This flange closes a car's petrol tank and carries all its connections. Datum: rim's top centre, z up, mm.

- Tank: opening 130; lock ring for a 150 rim, 3.5 thick, 38 wide tab to radius 85 at 8°. Nothing above z 40.
- Two 6 rods at (9.2, -31) and (18.4, 8.7), their knurled ends held 22 deep from z -28, where springs push 31 N each.
- Vent housing, 46 across, at (-36, 9), top at z -5; two catches, 7 wide, at ±y, radius 24.7, z -63.3. Its 20 mm rubber disc shuts upward at z -12.
- SAE J2044 5/8 inch vapour end from there along -x, z 24; 100 N at its tip.
- Feed, 400 kPa: 9 mm hose below (-10, 37.5); acetal stem, 8.8 spigot, along +y, z 22.
- 26 plug at (-6, -14), turned -30°; 10 sensor stem at (37.5, -2.5), turned -17°; 2 mm O-rings. Both have catches at z -4.7. In their own turned axes, the plug has flats at y ±11.8 below z 1, and wings 40 across on the dome with their backs at y -5; the sensor has a 3.2 hole for a peg at y -11.

100,000 yearly.

So many connections in one lid call for a moulding, and acetal stands petrol and takes snaps and welds. A skirt of 127 mm leaves 1.5 mm a side in the opening, and ribs tie the rod sockets and feed elbow to it. The sockets are bored 5.9 mm to grip the rods.

The vapour tower holds a column whose lower end is the valve seat, 13 mm in bore. Two legs beside it have windows for the housing's catches. The vapour port's bead stands about 12 mm outside the rim, so the line's coupling clears it. At 100 N the port's root sees about 21 MPa; one-piece steel forms its sealing length without a seam.

Below, the feed nipple is 9.5 mm with three 0.6 mm barbs. Above, the elbow's 9 mm socket has a flash trap for welding the stem. Plug and sensor get wells with lead-ins for their O-rings, and pegs that stop them turning.

The model, in CadQuery:

```python
"""Flange."""

from math import radians, tan
import cadquery as cq

DRAFT, WALL, PLAY = 0.6, 2, 0.2
FLASH = 0.6
GLAND_D = 10.2
GROOVE_D = 7
GROOVE_W = 2.8
SOCKET_D = 15
ROD_D = 6
ROD_GRIP = 22
ROD_R, ROD_TURNS = 50, [cq.Location((0, 0, 0), (0, 0, 1), angle) for angle in (178, 130)]
RODS = [turn * cq.Location((ROD_R, 0, 0)) for turn in ROD_TURNS]
GUIDE_D = 11
FLANGE = cq.Location((-52, 34, 232), (0, 0, 1), -13)
RIM_D, RIM_T, DOME_D, DOME_H, SKIRT_D, SKIRT_END, SKIN = 150, 3.5, 119, 8, 127, -15.5, 2.5
TAB_W, TAB_R, TAB_TURN = 38, 85, 8
VENT_AT, TOWER_D, TOWER_H, PORT_Z = cq.Vector(-36, 9, 0), 29.5, 33.5, 24
VAPOUR_END, VAPOUR_BORE, VAPOUR_L = (15.82, 19.18, 2.54, 26.12), 12.4, 77  # SAE J2044, 5/8 inch
FEED_BORE = 6
FEED_AT, FEED_Z, ELBOW_D, ELBOW_L, SPIGOT_D, SPIGOT_L = cq.Vector(-10, 37.5, 0), 22, 14.5, 9, 9, 4
HOSE_GRIP, HOSE_BARB, BARB_PITCH = 16.5, 0.6, 4  # fir trees for nylon tube
NIPPLE_D, NIPPLE_ROOT = 9.5, SKIRT_END - 1.5
NIPPLE_END = NIPPLE_ROOT - HOSE_GRIP
ROD_SOCKET_END = -28
LEG_R = 24
LEG_END = -74.5
LEG_WINDOW_Z = -63.5
LEG_WINDOW_W = 8
LEG_WINDOW_H = 9
CONNECTOR = cq.Location((-6, -14, DOME_H), (0, 0, 1), -30)
SENSOR = cq.Location((37.5, -2.5, DOME_H), (0, 0, 1), -17)
WELL_DEPTH = 12.5
PLUG_D = 26
PLUG_STEP = 3
PLUG_FLAT = 11.8
LEDGE_TOP = -7.5
WING_W = 40
SENSOR_LIFT = 2.5
SENSOR_PEG = (0, -11, 0)
SHROUD_BACK = -7
ROD_SOCKETS = [cq.Vector(*(FLANGE.inverse * rod).toTuple()[0][:2]) for rod in RODS]
VENT_D = 46
VENT_TOP = -5
SEAT_Z = -12
SEAT_BORE = 13


def lean(height):
    """How far a drafted face moves in over a height."""
    return abs(height) * tan(radians(DRAFT))


def outline(*corners):
    """A sketch through corners (x, y), or (x, y, radius) where they are rounded."""
    points = [c[:2] for c in corners]
    sketch = cq.Sketch().polygon([*points, points[0]])
    for x, y, radius in (c for c in corners if len(c) == 3):
        sketch = sketch.reset().vertices(cq.selectors.NearestToPointSelector((x, y, 0))).fillet(radius)
    return sketch.reset()


def both_sides(*corners):
    """The corners of a right half, followed by their mirror image."""
    return [*corners, *((-c[0], *c[1:]) for c in reversed(corners) if c[0])]


def turned(*corners):
    """A profile of corners (radius, z), revolved about z."""
    return cq.Workplane("XZ").placeSketch(outline(*corners)).revolve(360, (0, 0, 0), (0, 1, 0))


def post(d, root, tip, edge=0):
    """A boss or core pin of diameter d at its root, drafted toward its tip."""
    rim = (d / 2 - lean(tip - root), tip)
    return turned((0, root), (d / 2, root), (*rim, edge) if edge else rim, (0, tip))


def rib(x0, x1, y0, y1, root, tip, edge=0):
    """A drafted block from x0 to x1 and y0 to y1 at its root."""
    sketch = cq.Sketch().rect(x1 - x0, y1 - y0)
    if edge:
        sketch = sketch.vertices().fillet(edge).reset()
    middle = ((x0 + x1) / 2, (y0 + y1) / 2, root)
    return cq.Workplane("XY", origin=middle).placeSketch(sketch).extrude(tip - root, taper=DRAFT)


def tube(d, bore, z0, z1):
    """A plain tube, or a rod where the bore is 0."""
    return turned((bore / 2, z0), (d / 2, z0), (d / 2, z1), (bore / 2, z1))


def gland(d, mouth, end):
    """A bore for an O-ring, from its mouth to its end, with a lead-in."""
    lead = mouth + (1.5 if end > mouth else -1.5)
    return turned((0, mouth), (d / 2 + 0.5, mouth), (d / 2, lead), (d / 2, end), (0, end))


def barbed(d, tip, way):
    """The corners of three hose barbs on a tube of diameter d that ends at tip; the last one is the lead-in."""
    r = d / 2
    return [*((x, tip - way * n * BARB_PITCH) for n in (3, 2, 1) for x in (r, r + HOSE_BARB)), (r - 0.4, tip)]


def quick_connect(d, bead, width, nose, root, length):
    """The profile of a line end: plain tube, bead, sealing length and lead-in; nose runs from the tip to the back of the bead."""
    r, at = d / 2, length - nose
    return [(0, root), (r, root), (r, at), (bead / 2, at, 0.5), (bead / 2, at + width, 0.7), (r, at + width), (r, length - 2, 3), (r - 0.8, length), (0, length)]


def place(part, *places):
    """Copies of a part, one at each location."""
    return cq.Workplane(obj=cq.Compound.makeCompound([part.val().moved(p) for p in places]))


def spin(angle):
    """A turn about z."""
    return cq.Location((0, 0, 0), (0, 0, 1), angle)


VAPOUR_AXIS = cq.Location(cq.Plane(VENT_AT + cq.Vector(0, 0, PORT_Z), (0, 1, 0), (-1, 0, 0)))
FEED_AXIS = cq.Location(cq.Plane(FEED_AT + cq.Vector(0, 0, FEED_Z), (1, 0, 0), (0, 1, 0)))


def vent_legs():
    """Two curved legs, each with two ribs and a window for a catch."""
    root = DOME_H - 1
    leg_rib = rib(-1, 1, -LEG_R - 3.6, LEG_R + 3.6, root, -42)
    sides = (
        cq.Workplane("XZ")
        .placeSketch(outline(*both_sides((7.7, LEG_END, 3), (11.5, -30), (12, root))))
        .extrude(VENT_D, both=True)
    )
    window = (
        cq.Workplane("XZ", origin=(0, 0, LEG_WINDOW_Z + LEG_WINDOW_H / 2))
        .rect(LEG_WINDOW_W, LEG_WINDOW_H)
        .extrude(VENT_D, both=True)
    )
    return (
        post(2 * (LEG_R + 1.7 + lean(root - LEG_END)), root, LEG_END)
        .union(place(leg_rib, cq.Location((-4, 0, 0)), cq.Location((4, 0, 0))))
        .cut(post(2 * LEG_R, LEG_END, root))
        .intersect(sides)
        .cut(window)
    )


under = DOME_H - SKIN
vent, feed = cq.Location(VENT_AT), cq.Location(FEED_AT)
sockets = [cq.Location(socket) for socket in ROD_SOCKETS]

# the tab that sets the module's heading in the tank
tab = rib(RIM_D / 2 - 8, TAB_R, -TAB_W / 2, TAB_W / 2, -RIM_T, 0, edge=4)
tab_hole = cq.Location((TAB_R - 4.5, 4.5 - TAB_W / 2, 0))
flange = (
    post(RIM_D, -RIM_T, 0, edge=1)
    .union(place(tab, spin(TAB_TURN)))
    .cut(place(tube(3, 0, -RIM_T, 0), spin(TAB_TURN) * tab_hole))
    .union(post(DOME_D, 0, DOME_H, edge=2.5))
    .union(post(SKIRT_D, -RIM_T, SKIRT_END, edge=1))
    .cut(post(SKIRT_D - 2 * SKIN, SKIRT_END, -RIM_T))
    .cut(post(DOME_D - 2 * SKIN, -RIM_T, under, edge=1))
)

# ribs that tie the rod sockets and the feed elbow to the skirt
between = cq.Location(cq.Plane(ROD_SOCKETS[0], ROD_SOCKETS[1] - ROD_SOCKETS[0], (0, 0, 1)))
dome, skirt = (DOME_D - SKIN) / 2, (SKIRT_D - SKIN) / 2
ribs = (
    rib(FEED_AT.x - 0.9, FEED_AT.x + 0.9, 2, RIM_D / 2, under, SKIRT_END + 1)
    .union(place(rib(0, RIM_D / 2, -0.9, 0.9, under, SKIRT_END + 1), *sockets))
    .union(place(rib(-RIM_D, RIM_D, -0.9, 0.9, under, SKIRT_END + 1), between))
    .intersect(turned((0, under), (dome, under), (dome, -1), (skirt, -1), (skirt, SKIRT_END), (0, SKIRT_END)))
)
flange = flange.union(ribs)

# vapour tower
flange = (
    flange.union(place(post(TOWER_D, DOME_H, TOWER_H, edge=2), vent))
    .union(place(vent_legs(), vent))
    .cut(place(post(TOWER_D - 2 * SKIN, under, TOWER_H - SKIN), vent))
    .union(place(post(SEAT_BORE + 4.5, TOWER_H - 1, SEAT_Z, edge=0.6), vent))  # valve seat
    .union(place(rib(-TOWER_D / 2 + 2.4, -4, -7, 7, TOWER_H - 1, PORT_Z - 7.2), vent))  # carries the port to the seat
    .cut(place(post(SEAT_BORE, SEAT_Z, TOWER_H - SKIN), vent))
)
for turn, end in ((0, VENT_D / 2 - 0.8), (90, LEG_R)):  # stepped ribs that centre and stop the vent housing
    ways = [vent * spin(turn), vent * spin(turn + 180)]
    flange = flange.union(place(rib(TOWER_D / 2, end, -0.9, 0.9, under, VENT_TOP), *ways)).union(
        place(rib(TOWER_D / 2 + 2, VENT_D / 2 - WALL - PLAY, -0.75, 0.75, VENT_TOP, VENT_TOP - 4), *ways)
    )
flange = flange.union(
    place(turned(*quick_connect(*VAPOUR_END, TOWER_D / 2 - SKIN - 0.2, VAPOUR_L)), VAPOUR_AXIS)
).cut(place(post(VAPOUR_BORE, VAPOUR_L, 0), VAPOUR_AXIS))

# feed elbow and hose nipple
nipple = turned((0, NIPPLE_ROOT), (NIPPLE_D / 2, NIPPLE_ROOT), *barbed(NIPPLE_D, NIPPLE_END, -1), (0, NIPPLE_END))
flange = (
    flange.union(place(post(ELBOW_D + 0.4, DOME_H, FEED_Z + ELBOW_D / 2 + 0.2, edge=6.5), feed))
    .cut(place(post(2, FEED_Z + ELBOW_D / 2 + 0.3, FEED_Z + ELBOW_D / 2 - 0.2), feed))
    .union(place(post(NIPPLE_D + 2, under, NIPPLE_ROOT), feed))
    .union(place(nipple, feed))
    .union(place(tube(ELBOW_D - 0.5, 0, 0, ELBOW_L), FEED_AXIS))
    .cut(place(post(FEED_BORE, ELBOW_L, 0), FEED_AXIS))
    .cut(place(tube(SPIGOT_D, 0, ELBOW_L - SPIGOT_L - PLAY, ELBOW_L), FEED_AXIS))
    .cut(place(tube(SPIGOT_D + 2 * FLASH, 0, ELBOW_L - FLASH, ELBOW_L), FEED_AXIS))  # flash trap
    .cut(place(post(7, NIPPLE_END, FEED_Z + 4.2, edge=2.5), feed))
)

# rod sockets: they grip the rods' knurls and seat the springs
flange = (
    flange.union(place(post(GUIDE_D + 0.6, under, ROD_SOCKET_END), *sockets))
    .cut(place(tube(ROD_D - 0.1, 0, ROD_SOCKET_END, ROD_SOCKET_END + ROD_GRIP), *sockets))
    .cut(place(post(ROD_D + 0.3, ROD_SOCKET_END, ROD_SOCKET_END + 7), *sockets))
    .cut(place(post(ROD_D - 1.5, ROD_SOCKET_END, under), *sockets))
)

# a web to the connector's well
to_well = cq.Vector(*CONNECTOR.toTuple()[0][:2]) - ROD_SOCKETS[0]
web = cq.Location(cq.Plane(ROD_SOCKETS[0], to_well, (0, 0, 1)))
flange = flange.union(place(rib(4.5, 7.5, -2, 2, under, DOME_H - WELL_DEPTH + 0.5), web))

ledge = rib(-6.5, 6.5, PLUG_FLAT + PLAY, PLUG_D / 2 + 1, -WELL_DEPTH, LEDGE_TOP)
wings = [CONNECTOR * cq.Location((x, SHROUD_BACK + WALL, 0)) for x in (WING_W / 2 - 1, 1 - WING_W / 2)]
flange = (
    flange.union(place(post(PLUG_D + 7, -1, -WELL_DEPTH), CONNECTOR))
    .cut(place(gland(PLUG_D + GLAND_D - GROOVE_D, 0, -PLUG_STEP - GROOVE_W), CONNECTOR))
    .cut(place(tube(PLUG_D + 2 * PLAY, 0, -WELL_DEPTH, 0), CONNECTOR))
    .union(place(ledge, CONNECTOR, CONNECTOR * spin(180)))  # ledges for the connector's flats and catches
    .union(place(rib(-2, 2, 0.15, 3.6, 0, 3.5, edge=0.8), *wings))  # a peg behind each wing keeps it from turning
)

flange = (
    flange.union(place(post(SOCKET_D, -1, -WELL_DEPTH), SENSOR))
    .cut(place(gland(GLAND_D, 0, -PLUG_STEP - GROOVE_W), SENSOR))
    .cut(place(post(GLAND_D + PLAY, -WELL_DEPTH, -PLUG_STEP - GROOVE_W), SENSOR))
    .union(place(post(3, 0, SENSOR_LIFT + 3), SENSOR * cq.Location(SENSOR_PEG)))  # keeps the sensor from turning
)

result = flange
```
